A pool robot's lid, 0.25 kg, swings up by 110° on two hidden arms. Please design the arm; the same piece serves left and right.

Put the origin on the hinge pin, y toward the lid, z up, with the lid shut. The pin is stainless, 4 mm across, fixed in the hood, and runs along x. The lid offers two bosses for 3.5 mm screws at y = +49, x = ±14, with their faces at z = −16. The screws come from below.

Above the arm the hood's fixed edge reaches back to y = +32, with its underside at z = +6.8, so as the lid opens everything within 36 mm of the pin on the lid's side must stay clear of it. Beside the pin there is room from x = −5.8 to +7.

Users tug: allow 20 N on the pin in any direction square to it. The hinge gets wet with pool water and is never greased. 40,000 a year.

The arm has to pass under the hood's fixed edge, so it is a gooseneck. It drops 49 mm from the pin, runs back and rises to the lid. Its lower run stays 47 mm from the pin, outside the 36 mm that the edge sweeps. At 110° the drop from the pin comes within 0.1 mm of the edge's underside, which then stops the lid.

Acetal suits a wet pivot without grease, and it is tough in bending. The piece is injection moulded, parted in its middle plane, so that left and right are the same. The screw holes run across the draw, so the tool needs a slide from above, which also forms the plate's flat top.

The neck is a strap 11 mm wide and 3.8 mm thick. 20 N at the far bend, 56 mm from the pin, gives 1,130 / 26.5 = 43 MPa. Acetal yields near 65, so the bend holds without much to spare.

Both corners where the neck meets the plate have a 2 mm radius. 20 N at 53 mm still gives 1,060 / 26.5 = 40 MPa there, and a sharp corner at least doubles it, past yield, so repeated tugs could crack the neck. The radius, about half the neck's thickness, adds only about a fifth: 1.2 × 40 = 48 MPa, below yield.

The eye is 10 mm across with a 4.25 mm bore, free on the pin. At the other end a plate 38 mm wide takes both screws and lies flat against the lid's bosses. Turned-down edges stiffen it.

The part in CadQuery (millimetres):

```python
"""Hinge arm, with the lid shut. The hinge pin runs along x at y = 78, z = 160: take these off to measure from the pin."""

import math
import cadquery as cq

CLEAR = 3.9
HINGE_Y = 78
HINGE_Z = 160
ARM_WIDTH = 11
ARM_SCREW = 14
ARM_PLATE = (127, 144)
DRAFT = 0.75


def two_sided(sketch, width, taper=DRAFT):
    """A side view (y, z), drafted both ways from the middle plane."""
    half = sketch.extrude(width / 2, taper=taper)
    return half.union(half.mirror("YZ"))


def strap(path, thickness, width):
    """A band along a path of corners (y, z, bend radius), thinner toward its sides by the draft."""
    spots = [cq.Vector(p[0], p[1]) for p in path]
    line = cq.Workplane("YZ").moveTo(*path[0])
    for before, spot, after, corner in zip(spots, spots[1:], spots[2:], path[1:]):
        a, b = (spot - before).normalized(), (after - spot).normalized()
        reach = corner[2] * math.tan(a.getAngle(b) / 2)
        start, end = spot - a * reach, spot + b * reach
        line = line.lineTo(start.x, start.y).tangentArcPoint((end.x, end.y), relative=False)
    line = line.lineTo(*path[-1]).wire()

    first = spots[1] - spots[0]
    middle = thickness / 2
    side = middle - width / 2 * math.tan(math.radians(DRAFT))
    section = [
        (0, middle),
        (-width / 2, side),
        (-width / 2, -side),
        (0, -middle),
        (width / 2, -side),
        (width / 2, side),
    ]
    plane = cq.Plane(origin=(0, spots[0].x, spots[0].y), xDir=(1, 0, 0), normal=(0, first.x, first.y))
    return cq.Workplane(plane).polyline(section).close().sweep(line)


y, top = ARM_PLATE

path = [(HINGE_Y, HINGE_Z), (HINGE_Y - 10, 111, 9), (106, 111, 14), (y, top - 12, 8), (y, top - 1)]
arm = strap(path, 3.8, ARM_WIDTH)
arm = arm.union(two_sided(cq.Workplane("YZ").center(HINGE_Y, HINGE_Z).circle(5), ARM_WIDTH))

# the plate, with a lip along its front and back
plate_width = 2 * ARM_SCREW + 10
plate = (
    two_sided(cq.Workplane("YZ").center(y + 2, top - 1).rect(20, 4), plate_width)
    .union(two_sided(cq.Workplane("YZ").center(y - 7, top - 2).rect(2, 6), plate_width))
    .union(two_sided(cq.Workplane("YZ").center(y + 11, top - 2).rect(2, 6), plate_width))
    .cut(cq.Workplane("XY", origin=(0, y, top)).box(60, 60, 10, centered=(True, True, False)))
)
arm = arm.union(plate)

# rounds the corners where the neck meets the plate
root = cq.Workplane("XY", origin=(0, y, top - 5)).box(ARM_WIDTH, 7.8, 3, centered=(True, True, False))
for side in (-1, 1):
    root = root.cut(
        two_sided(cq.Workplane("YZ").center(y + side * 3.9, top - 5).circle(2), 2 * ARM_WIDTH, -DRAFT)
    )
arm = arm.union(root)

# hinge pin and screws
arm = arm.cut(cq.Workplane("YZ").center(HINGE_Y, HINGE_Z).circle(4.25 / 2).extrude(10, both=True))
arm = arm.cut(
    cq.Workplane("XY", origin=(0, y, top - 5))
    .pushPoints([(-ARM_SCREW, 0), (ARM_SCREW, 0)])
    .circle(CLEAR / 2)
    .extrude(6)
)

result = arm
```
